A breakfast machine of 38 kg stands on a rectangular base, 1098 by 484 mm outside. This part is the base's short side. Two are needed a year.

- It joins two long beams of 50 mm square steel tube with a 1.2 mm wall and 3 mm corners, mitred at both ends. Their centre lines are 434 mm apart, and all top faces are level.
- Steel posts, 20 mm square with a 1.2 mm wall, stand on top, 35.2 mm in from the outer face. Measured from the base's front, they are at 172 and 462.8 mm on the left side, and at 35.2 and 462.8 mm on the right. The one at 172 mm stands wholly on this part, the other three across the corner joints.
- The feet are under the long beams only, and are 4 mm high.
- Two people carry the machine, one at each short side: 186 N, at worst in the middle.
- The base is wiped wet and stands in view.

The posts and beams are steel, so this side is S235 tube that can be welded to both. It has the beams' 50 mm section, which keeps the top level without packing.

Both ends are sawn at 45°, 484 mm over the points. The mitres close the tubes at the corners, so there are no open ends to cap and no water gets in from the side. On top their welds are ground flush, because three of the posts stand across them.

Strength doesn't set the wall. Carried by its middle, the tube sees 186 × 0.434 / 4 = 20 N m, which on a section modulus of about 3,600 mm³ is under 6 MPa. The wall is 1.2 mm, the same as the beams' and the posts', so that both edges of a weld heat alike. A 3 mm wall would more than double the weight for nothing.

The grip is not solved yet, and depends on the feet. At 4 mm they hold the tube so low that fingers don't fit under it, and are crushed if the machine is set down on them. The feet's designer is therefore asked for feet 25 mm high, the least gap that ISO 13854 allows for a finger. They are to be screwed to the long beams, because a small glued foot of that height can peel off when the machine is pushed along the table. The feet must be changed before the base is made. The whole machine then stands 21 mm higher, and this tube stays as it is.

There are no holes, so one piece fits either side. It is powder coated after welding, with the whole frame.

The model, in build123d:

```python
"""Base end. It lies along z with its middle at the origin, and y is up."""

from functools import cache
from build123d import *

BEAM, BEAM_WALL, BEAM_R = 50, 1.2, 3
BASE_OUT, BASE_REAR = 24, 460  # how far the base reaches forward and back from the front of the machine's case
BASE_D = BASE_REAR + BASE_OUT
RIGHT = (1, 0, 0)
BACK = (0, 1, 0)
UP = (0, 0, 1)
CUT, KEEP = Mode.SUBTRACT, Mode.INTERSECT


def square_to(axis, at):
    """The sketch plane across an axis. Its coordinates are (y, z) for X, (x, z) for Y and (x, y) for Z."""
    return {"X": Plane.YZ.offset(at), "Y": Plane.XZ.offset(-at), "Z": Plane.XY.offset(at)}[axis]


def outline(points, radius=0):
    face = Face(Wire.make_polygon(points))
    return face.fillet_2d(radius, face.vertices()) if radius else face


def oblong(u0, u1, v0, v1, radius=0):
    return outline([(u0, v0), (u1, v0), (u1, v1), (u0, v1)], radius)


def prism(axis, start, end, section, mode=Mode.ADD):
    extrude(square_to(axis, start) * section, end - start, {"X": RIGHT, "Y": BACK, "Z": UP}[axis], mode=mode)


def base_tube(length, mitred=True):
    """Adds a length of base tube along z; its inner side is +x."""
    prism("Z", -length / 2, length / 2, oblong(-BEAM / 2, BEAM / 2, -BEAM / 2, BEAM / 2, BEAM_R))
    bore = BEAM / 2 - BEAM_WALL
    prism("Z", -length / 2, length / 2, oblong(-bore, bore, -bore, bore, BEAM_R - BEAM_WALL), CUT)
    if mitred:
        long, short = length / 2 + 1, length / 2 - BEAM - 1
        prism("Y", -BEAM, BEAM, outline([(-BEAM / 2 - 1, -long), (BEAM / 2 + 1, -short), (BEAM / 2 + 1, short), (-BEAM / 2 - 1, long)]), KEEP)


@cache
def make_base_end():
    with BuildPart() as end:
        base_tube(BASE_D)
    return end.part


result = make_base_end()
```
